- One of four sections of a 10 kV transformer winding, later cast in resin. It gives 210 turns at 12.8 V, with taps after 170, 190 and 210.
- Current 16.7 A, and 278 A for 2 s in a short circuit.
- Datum: the coil's centre; radii about x = ±87.
- It sits on a glass mesh of radius 149; another mesh closes it at radius 185.
- Spacers bound it at z = 6 and z = 77. The 12 mm gaps beyond them are free for leads.
- Its start joins the section above, through the upper gap, at x = 278, y = -37, z = 83.
- The section above starts at its bore too, so this one is wound in the opposite sense; otherwise their voltages would oppose each other.
- The taps end on brass inserts at x = 278, y = 22: 210 turns at z = 81.25, 190 at 36.25, 170 at -8.75.
- The section below brings its own leads through the middle gap at y = -42, -22 and 9.
- Yearly need: 900.

Into 71 of height and 36 of build go 210 turns. I use enamelled copper strip of 6.3 x 1.4, at 16.7 / 8.8 = 1.9 A/mm². Ten turns and the helix's extra width take 11 x 6.4 = 70.4 of height. The 21 layers, with 0.2 of glass cloth between them, build 21 x 1.5 + 20 x 0.2 = 35.5.

Ten turns a layer also keep the voltage between neighbouring layers to 2 x 10 x 12.8 = 256 V.

The strip starts at the bore, at the upper gap. Every odd layer then ends at the middle gap, so the taps are the ends of layers 17, 19 and 21, exactly 20 turns apart.

The leads are the strip itself, folded out of its layer. The taps leave the middle gap at y = 22, 42 and -7, clear of the other section's leads, and run to their inserts without crossing.

The model, in CadQuery:

```python
"""Upper tapped HV section."""

import math
import cadquery as cq

STRIP_W, STRIP_T = 6.3, 1.4  # 1.9 A/mm2; the middle coil rises 92 K without the fans, of 100 K for class F
TAP_LAYERS = (21, 19, 17)
ARC_X = 87
WINDING_R0, WINDING_R1 = 149, 185
SECTION_H, SECTION_GAP = 71, 12  # 32.5 of resin lie over the winding's ends
SECTION_PITCH = SECTION_H + SECTION_GAP
FACE_X = 300
BOSS_H = 7
INSERT_PROUD = 1  # links and leads bear on the brass, not on the resin
BOSS_X = FACE_X + BOSS_H + INSERT_PROUD
TAP_Y, TAP_DZ, TAP_PITCH = 22, 25, 45  # the link spans 49.4, so it fits no two taps of one row
TAPS = [(TAP_Y * (-1) ** k, TAP_DZ + (2.5 - k) * TAP_PITCH / 2) for k in range(6)]  # 1 to 6 zigzag down the face
COIL_INSERT_L = 30
INSERT_BACK_X = BOSS_X - COIL_INSERT_L
TAP_OUTLET_YS = (-7, -42, 42, -22, 22, 9)  # where taps 1 to 6 come out of the middle gap; no two cross
START_YS, START_LAP = (-20, -42), 5  # where an end section's start comes out, and a tapped one's


def oblong_ring(inner, outer, z, height):
    return (
        cq.Workplane("XY", origin=(0, 0, z))
        .slot2D(2 * (ARC_X + outer), 2 * outer)
        .slot2D(2 * (ARC_X + inner), 2 * inner)
        .extrude(height)
    )


def lead_out(radius, face_z, outlet, end):
    """The strip's own end, or a loop of it, in glass sleeving. It is folded out of its layer at the section's face,
    passes through the middle of the gap, and runs on clear of the turns to where it is brazed. Its folds are square."""
    y, gap_z = outlet
    inner, outer = radius - STRIP_T / 2, radius + STRIP_T / 2
    length = INSERT_BACK_X - ARC_X
    start = cq.Workplane("XY", origin=(ARC_X, y, gap_z))

    fold = oblong_ring(inner, outer, face_z, gap_z - face_z).intersect(
        start.box(length, STRIP_W, 2 * SECTION_GAP, centered=(False, True, True))
    )
    run = start.box(length, STRIP_W, STRIP_T, centered=(False, True, True)).cut(
        cq.Workplane("XY", origin=(0, 0, gap_z))
        .slot2D(2 * (ARC_X + inner), 2 * inner)
        .extrude(STRIP_T, both=True)
    )
    dy, dz = end[0] - y, end[1] - gap_z
    tail = (
        cq.Workplane("YZ", origin=(INSERT_BACK_X, y + dy / 2, gap_z + dz / 2))
        .slot2D(math.hypot(dy, dz) + STRIP_W, STRIP_W, math.degrees(math.atan2(dz, dy)))
        .extrude(-STRIP_T)
    )
    return fold.union(run).union(tail)


def hv_section(z, layers, leads):
    """z: its middle; leads: the layer that each leaves, its outlet (y, z) in a gap, and its end (y, z)."""
    part = oblong_ring(WINDING_R0, WINDING_R1, z - SECTION_H / 2, SECTION_H)
    for layer, outlet, end in leads:
        radius = WINDING_R0 + (WINDING_R1 - WINDING_R0) * (layer - 0.5) / layers
        part = part.union(lead_out(radius, z + math.copysign(SECTION_H / 2, outlet[1] - z), outlet, end))
    return part


def make_tapped_hv_section(half):
    """It starts at the gap to the end section, so its odd layers end at the coil's middle gap."""
    y, gap_z, own = START_YS[1], half * SECTION_PITCH, slice(0 if half > 0 else 1, None, 2)
    taps = [(layer, (outlet_y, 0), tap) for layer, outlet_y, tap in zip(TAP_LAYERS, TAP_OUTLET_YS[own], TAPS[own])]
    return hv_section(gap_z / 2, TAP_LAYERS[0], [(1, (y, gap_z), (y + START_LAP, gap_z)), *taps])


result = make_tapped_hv_section(1)
```
